8,000 a year of a fixed axle on which small steel gears spin, inside a greased gearbox 25 mm across.

Take the recess floor of the rear plate as zero. Behind it the plate has a 2 mm H7 hole, and the motor's face lies at −2.8. The front plate's 2 mm H7 hole begins at +10.2 and comes out at +13.2, where a bracket covers it; that plate is slid on last. The gears have 2 mm H7 bores. On half of the axles the first gear must start at +0.3, clear of the recess floor; on the other half a brass spacer, 3 mm across with a 2.05 mm bore, starts there and the gear follows at +2.7.

The axle must not turn or creep endways. The gears reach about 4,500 rpm, and a stalled wheel puts up to 45 N across the span.

Taking all 45 N at mid-span, the moment is 45 × 10.2 / 4 = 115 N mm, or about 150 MPa in a 2 mm pin. Strength is easy; wear under spinning steel gears decides the material. I use 100Cr6, hardened through and ground.

The journal is 1.98 mm, which leaves 0.02 mm for grease in the gears and slides into the front plate. The seat is 2.02 mm over 2.6 mm, a press fit in the rear plate. Between them a collar, 2.8 mm across and 0.3 mm thick, stops the press at the right depth and holds the first gear, or the spacer, at +0.3.

The whole pin is 15.6 mm long, from −2.6 to +13.0, so it touches neither motor nor bracket. Both ends have 0.3 mm chamfers. Seat, collar and journal are plunge-ground together with one formed wheel, which keeps them in line.

CAD program (build123d, mm):

```python
"""Gear pin. Origin: the end of the seat, which is pressed into the rear plate up to the collar."""

from build123d import *

LEAD_IN = 0.3
PIN_D = 1.98
PIN_SEAT_D = 2.02
PIN_L, PIN_SEAT_L, PIN_COLLAR_D, PIN_COLLAR_T = 15.6, 2.6, 2.8, 0.3


def half_section(points):
    """The (radius, z) outline of a round piece, as a sketch to revolve about Z."""
    with BuildSketch(Plane.XZ) as sketch:
        with BuildLine():
            Polyline(*points, close=True)
        make_face()
    return sketch.sketch


def gear_pin_points():
    seat, collar, r, top = PIN_SEAT_D / 2, PIN_COLLAR_D / 2, PIN_D / 2, PIN_SEAT_L + PIN_COLLAR_T
    return [(seat - LEAD_IN, 0), (seat, LEAD_IN), (seat, PIN_SEAT_L), (collar, PIN_SEAT_L), (collar, top), (r, top), (r, PIN_L - LEAD_IN), (r - LEAD_IN, PIN_L)]


with BuildPart() as pin:
    revolve(half_section(gear_pin_points() + [(0, PIN_L), (0, 0)]), Axis.Z)

result = pin.part
```
